- Carries a 10 mm camera rail under a drone. Four hang from the frame and hold the rails; four more stand on the camera board and hang it from the same rails. One part must do both.
- Datum: rail axis. The surface it is screwed to lies 12 mm away.
- Two M2.5 screws, 12 mm apart across the rail, enter 3 to 4 mm.
- The rail runs in a bought rubber grommet for a 13 mm hole in a 3 mm panel, with lips of 14.4 x 2 mm.
- The rail's end plugs, 13.5 mm across, must not pass.
- Loads: 7.5 N across the rail, and about 19 N of grommet friction along it.
- On the side away from the screws, a board may slide past 12 mm from the axis. Where that board is the frame's plate, M2.5 screw heads stand 2.5 mm out of it, the nearest with its edge 2.5 mm to the side of the axis.
- 2,400 a year.

At 2,400 a year a small mould pays, and one shape for frame and camera board needs only one. The material is PA6-GF30.

The grommet sets the thickness. Its groove wants a 3 mm panel and its lips take 2 mm on each side, so the hanger is 7 mm thick, with a recess on both faces that shields the rubber. The hole stays at 13 mm, too small for the plugs.

Round the eye the hanger has a 9 mm radius, which leaves 3 mm to a board sliding past. The screw heads under the frame come closer: the nearest edge is 9.8 mm from the axis, which leaves 0.8 mm. The foot widens to 19 mm for the screws.

The screws enter only 3 to 4 mm, and friction along the rail tips the foot. Plastic threads would be marginal, so two brass inserts are moulded in, each with a waist that the nylon fills. About 1.4 mm of wall surrounds them, thinning to 1.2 mm at the hanger's flanks, beside the inner collars.

The mould parts at mid-thickness, with draft both ways. A slide with two pins carries the inserts.

The part in CadQuery (millimetres):

```python
"""Rail hanger. The rail runs along z, and the foot lies toward +y."""

import cadquery as cq

THREAD = 2.5
INSERT_D, INSERT_L, INSERT_WAIST_D, INSERT_COLLAR, INSERT_PIN_L = 4.2, 4, 3.2, 1.2, 5
MOULD_DRAFT = 1
RAIL_DROP = 12
HANGER_W, HANGER_T, HANGER_EYE_R, HANGER_SCREW_PITCH = 19, 7, 9, 12
HANGER_INSERTS = [(side * HANGER_SCREW_PITCH / 2, RAIL_DROP, 0) for side in (-1, 1)]
GROMMET_HOLE = 13
GROMMET_D = 14.4
GROMMET_LIP = 2


def insert_body():
    """An insert before it is drilled, from its face at z = 0 down."""
    body = cq.Workplane("XY").circle(INSERT_WAIST_D / 2).extrude(-INSERT_L)
    for z in (0, INSERT_COLLAR - INSERT_L):
        body = body.union(cq.Workplane("XY", origin=(0, 0, z)).circle(INSERT_D / 2).extrude(-INSERT_COLLAR))
    return body


def insert_room():
    """What an insert and the mould's pin that carries it keep free."""
    pin = cq.Workplane("XY").circle(THREAD / 2).extrude(-INSERT_PIN_L)
    return insert_body().union(pin)


room = insert_room().rotate((0, 0, 0), (1, 0, 0), -90)
hanger = (
    cq.Workplane("XY")
    .moveTo(HANGER_EYE_R, 0)
    .lineTo(HANGER_W / 2, RAIL_DROP)
    .lineTo(-HANGER_W / 2, RAIL_DROP)
    .lineTo(-HANGER_EYE_R, 0)
    .threePointArc((0, -HANGER_EYE_R), (HANGER_EYE_R, 0))
    .close()
    .extrude(HANGER_T / 2, both=True, taper=MOULD_DRAFT / 2)
    .faces(">Z")
    .workplane(origin=(0, 0, 0))
    .cboreHole(GROMMET_HOLE, GROMMET_D + 0.2, GROMMET_LIP)
    .faces("<Z")
    .workplane(origin=(0, 0, 0))
    .circle(GROMMET_D / 2 + 0.1)
    .cutBlind(-GROMMET_LIP)
)
for place in HANGER_INSERTS:
    hanger = hanger.cut(room.translate(place))

result = hanger
```
